Design a stepper motor's rear cover, which holds a bearing and passes the leads. Distances run rearward from the stator's rear face, which is 42 mm square; its round corners are 50 mm across.

The bearing, 16 mm outside, sits from 1.1 to 6.1 mm. A spring washer behind it, 15.6 mm across and 0.9 mm high, pushes with 20 N. Windings fill an octagon 38.2 mm across flats, 6.3 mm high, except the middle 21.4 mm and, beyond 3.9 mm, 4.6 mm round each screw.

Four M3 × 40 screws on a 31 mm square have heads 5.5 × 3 mm, seated at 5.4 mm. Nothing may stand beyond 9.5 mm. On one side a lead grommet, 8 mm wide, occupies 0 to 6.8 mm; its ears, 10.8 mm wide and 0.6 thick, start 19.15 mm from the axis and must be trapped. From outside, an anvil must reach the 5 mm shaft end. 50,000 yearly.

With a cavity, four pockets and a notch, this is work for a die rather than a mill, so it is cast in A380. It is 8.5 mm deep with a 1.5 mm floor. The notch opens toward the stator and its flanks have 3° of draft, so the die forms it without a slide. In plan it is a T, at its floor 8.3 mm wide through the wall and 11.1 mm behind it, so the wall holds the grommet's ears and the stator shuts the open end.

The screw heads sink into cored pockets 3.1 mm deep, just below the surface. Each head bears on the solid corner, 5.4 mm thick down to the stator. The pockets' inner edges would break into the cavity by 0.2 mm, so bosses inside cover them with 1.1 mm of metal.

The bearing seat is turned to 16.01 mm so the outer ring can slide under the spring. The 50.02 mm corner register is cut in the same chucking, which keeps the shaft central in the stator. The 10 mm centre hole admits the anvil.

The model, in build123d:

```python
"""Rear cap."""

import math
from build123d import *

M3_CLEAR = 3.4
HEAD_BORE = 6
MOTOR_OD = 16
SEAT = 0.01
SLIP = 0.02
LEAD_IN = 0.3  # chamfer at seats and registers
FRAME, CORNER, EDGE = 42, 4, 0.4
BOLT_SQUARE = 31
CAP_H, LUG_H = 8.5, 2  # the corner lugs centre a cap on the stator
LUG_FROM = 14.3  # a lug ends in a land, not a feather edge
DRAFT, CORE_DRAFT, CAST_R, STOCK = 1, 3, 0.8, 0.4  # die casting; STOCK is turned off the seats
FLOOR, CAVITY, CAVITY_CORNER, CAVITY_R = 1.5, 39, 11.55, 2
BOSS_D, BOSS_H, CAP_HOLE = 20, 7.5, 10  # CAP_HOLE clears the bearing's inner ring
TIE_SINK, TIE_BOSS_D, TIE_BOSS_H = 3.1, 8.4, 4.2
STATOR_D = 50
YOKE = 18.9
RIM_T = 0.65
COIL_TO = YOKE - 0.45
RIM_TO = COIL_TO + RIM_T
GROMMET_W = 8
GROMMET_FOOT = RIM_TO + 0.05
GROMMET_PLAY = 0.3
GROMMET_EAR = 1.4
EAR_T = 0.6
CORNER_BOLTS = [(x * BOLT_SQUARE / 2, y * BOLT_SQUARE / 2) for x, y in ((1, 1), (-1, 1), (-1, -1), (1, -1))]


def turned(*profile):
    """A solid of revolution about z, from the (diameter, z) corners of its section."""
    with BuildPart() as solid:
        with BuildSketch(Plane.XZ):
            with BuildLine():
                Polyline([(d / 2, z) for d, z in profile], close=True)
            make_face()
        revolve(axis=Axis.Z)
    return solid.part


def socket(d, floor, mouth):
    """The room of a bore from its floor to its chamfered mouth."""
    lead = math.copysign(LEAD_IN, mouth - floor)
    return turned((0, floor), (d, floor), (d, mouth - lead), (d + 2 * LEAD_IN, mouth), (0, mouth))


def cut_square(side, corner, radius=0):
    with BuildSketch() as outline:
        Rectangle(side, side)
        chamfer(outline.vertices(), corner)
        if radius:
            fillet(outline.vertices(), radius)
    return outline.sketch


def cap_cavity():
    # room for the coil ends
    with BuildPart() as room:
        with BuildSketch(Plane.XY.offset(CAP_H)) as mouth:
            add(cut_square(CAVITY, CAVITY_CORNER, CAVITY_R))
        extrude(amount=STOCK)
        extrude(mouth.sketch, amount=FLOOR - CAP_H, taper=CORE_DRAFT)
    return room.part


def lead_notch():
    """Takes the grommet and its ears; its flanks have the core's draft."""
    with BuildPart() as notch:
        with BuildSketch(Plane.XY.offset(FLOOR)):
            with Locations((0, FRAME / 2)):
                Rectangle(GROMMET_W + GROMMET_PLAY, 6)
            with Locations((0, GROMMET_FOOT + EAR_T - 0.05)):
                Rectangle(GROMMET_W + 2 * GROMMET_EAR + GROMMET_PLAY, 2, align=(Align.CENTER, Align.MAX))
        extrude(amount=CAP_H + STOCK - FLOOR, taper=-CORE_DRAFT)
    return notch.part


def cap_casting(face_stock=0):
    """The cap as cast, but for the screws' bosses and pockets and the notch: the outer face is at z = 0, the stator's side at CAP_H."""
    outline = cut_square(FRAME, CORNER)
    with BuildPart() as cap:
        with BuildSketch(Plane.XY.offset(CAP_H)):
            add(outline)
        extrude(amount=-CAP_H - face_stock, taper=DRAFT)
        chamfer(cap.faces().sort_by(Axis.Z)[0].edges(), EDGE + face_stock)
        with BuildSketch(Plane.XY.offset(CAP_H)):  # corner lugs
            add(outline)
            Circle(STATOR_D / 2 - STOCK, mode=Mode.SUBTRACT)
            with PolarLocations(0, 2, angular_range=180):
                Rectangle(2 * LUG_FROM, 2 * FRAME, mode=Mode.SUBTRACT)
        extrude(amount=LUG_H)
        with BuildSketch(Plane.XY.offset(CAP_H)):  # stock on the stator's seat
            add(outline)
            Circle(STATOR_D / 2 - STOCK, mode=Mode.INTERSECT)
        extrude(amount=STOCK)
        add(cap_cavity(), mode=Mode.SUBTRACT)
        with BuildSketch(Plane.XY.offset(FLOOR)):  # bearing boss
            Circle(BOSS_D / 2)
        extrude(amount=BOSS_H - FLOOR, taper=CORE_DRAFT)
        fillet(cap.faces().filter_by(Plane.XY).filter_by_position(Axis.Z, FLOOR - 0.01, FLOOR + 0.01).edges(), CAST_R)
        with BuildSketch(Plane.XY.offset(BOSS_H)):
            Circle(MOTOR_OD / 2 - STOCK / 2)
        extrude(amount=FLOOR + STOCK - BOSS_H, taper=CORE_DRAFT, mode=Mode.SUBTRACT)
        fillet(cap.edges(Select.LAST).sort_by(Axis.Z)[0], CAST_R)
    return cap.part


def cap_seats():
    # what one chucking cuts from a cap: stator register, bearing seat and shaft hole
    with BuildPart() as cut:
        add(socket(STATOR_D + SLIP, CAP_H, CAP_H + LUG_H))
        add(socket(MOTOR_OD + SEAT, FLOOR, BOSS_H))
        Cylinder(CAP_HOLE / 2, 2 * CAP_H)
    return cut.part


def rear_cap_casting():
    with BuildPart() as cap:
        add(cap_casting())
        with BuildSketch(Plane.XY.offset(FLOOR)):  # bosses over the screw heads
            with Locations(CORNER_BOLTS):
                Circle(TIE_BOSS_D / 2)
        extrude(amount=TIE_BOSS_H - FLOOR, taper=CORE_DRAFT)
        with BuildSketch():  # cored pockets for the heads
            with Locations(CORNER_BOLTS):
                Circle(HEAD_BORE / 2 + 0.15)
        extrude(amount=TIE_SINK, taper=CORE_DRAFT, mode=Mode.SUBTRACT)
        add(lead_notch(), mode=Mode.SUBTRACT)
    return cap.part


with BuildPart() as cap:
    add(rear_cap_casting())
    add(cap_seats(), mode=Mode.SUBTRACT)
    with Locations(CORNER_BOLTS):
        Hole(M3_CLEAR / 2)

result = cap.part
```
